- Job: the fixed seat of a small pilot valve. A solenoid plunger with a flat rubber seal opens and shuts it.
- Datum: floor of the plunger's chamber, on the plunger's axis.
- Below the floor: a 3.00 mm hole, 2.6 deep, in an aluminium cover, which brings air at up to 10 bar from behind.
- Above: nothing but this seat stops the plunger. With a print 0.1 deep, the shut seal's face must lie at 2.2 mm. It sits 0.5 behind a 2.8 mm opening in the plunger.
- The plunger's spring pushes with 1.6 N.
- A hand override's tip comes within 2.5 mm of the axis.
- Filtered air, -20 to +50 °C.
- Two per valve, 4,000 a year.

A 1.6 N spring must keep 10 bar shut, so the sealing edge decides everything. The orifice is 0.8 with a land 0.15 wide, 1.1 across: π/4 × 1.1² × 1 = 0.95 N at most. At 1.5 across, the air would win with 1.77 N.

The nose tapers from 2 to that land, so it enters the plunger's 2.8 opening freely. Its top is 2.3 above the floor, so with a 0.1 print the seal's face rests at 2.2. The spring makes the print, not the height: a taller seat would only hold the plunger higher and shorten its travel.

The height comes from a flat shoulder, 4 in diameter and 0.6 thick, that seats on the chamber floor and clears the override. The shank is 2.4 long in a 2.6 hole, so the shoulder always lands first. It is 3.03 in diameter, a press fit, with a tapered lead-in; air behind it pushes with only 7 N.

Brass C360 turns cleanly at this size. The shank and orifice are cut first, then the cone and face.

The model, in CadQuery:

```python
"""Pilot seat."""

import cadquery as cq

SEAT_BORE = 3
ORIFICE_D, SEAT_LAND = 0.8, 0.15  # 10 bar puts 0.95 N at most on the seal here; the spring gives 1.6 N, the hot coil 2.5 N at 21.6 V
SEAT_H, SEAT_NOSE_D, SEAT_SHANK, SEAT_PRESS = 2.3, 2, 2.4, 0.03
SEAT_FLANGE_D, SEAT_FLANGE = 4, 0.6

r = (SEAT_BORE + SEAT_PRESS) / 2
seat = (
    cq.Workplane("XZ")
    .polyline([
        (ORIFICE_D / 2, -SEAT_SHANK),
        (r - 0.2, -SEAT_SHANK),
        (r, 0.4 - SEAT_SHANK),
        (r, 0),
        (SEAT_FLANGE_D / 2, 0),
        (SEAT_FLANGE_D / 2, SEAT_FLANGE),
        (SEAT_NOSE_D / 2, SEAT_FLANGE),
        (ORIFICE_D / 2 + SEAT_LAND, SEAT_H),
        (ORIFICE_D / 2, SEAT_H),
    ])
    .close()
    .revolve(360, (0, 0, 0), (0, 1, 0))
)

result = seat
```
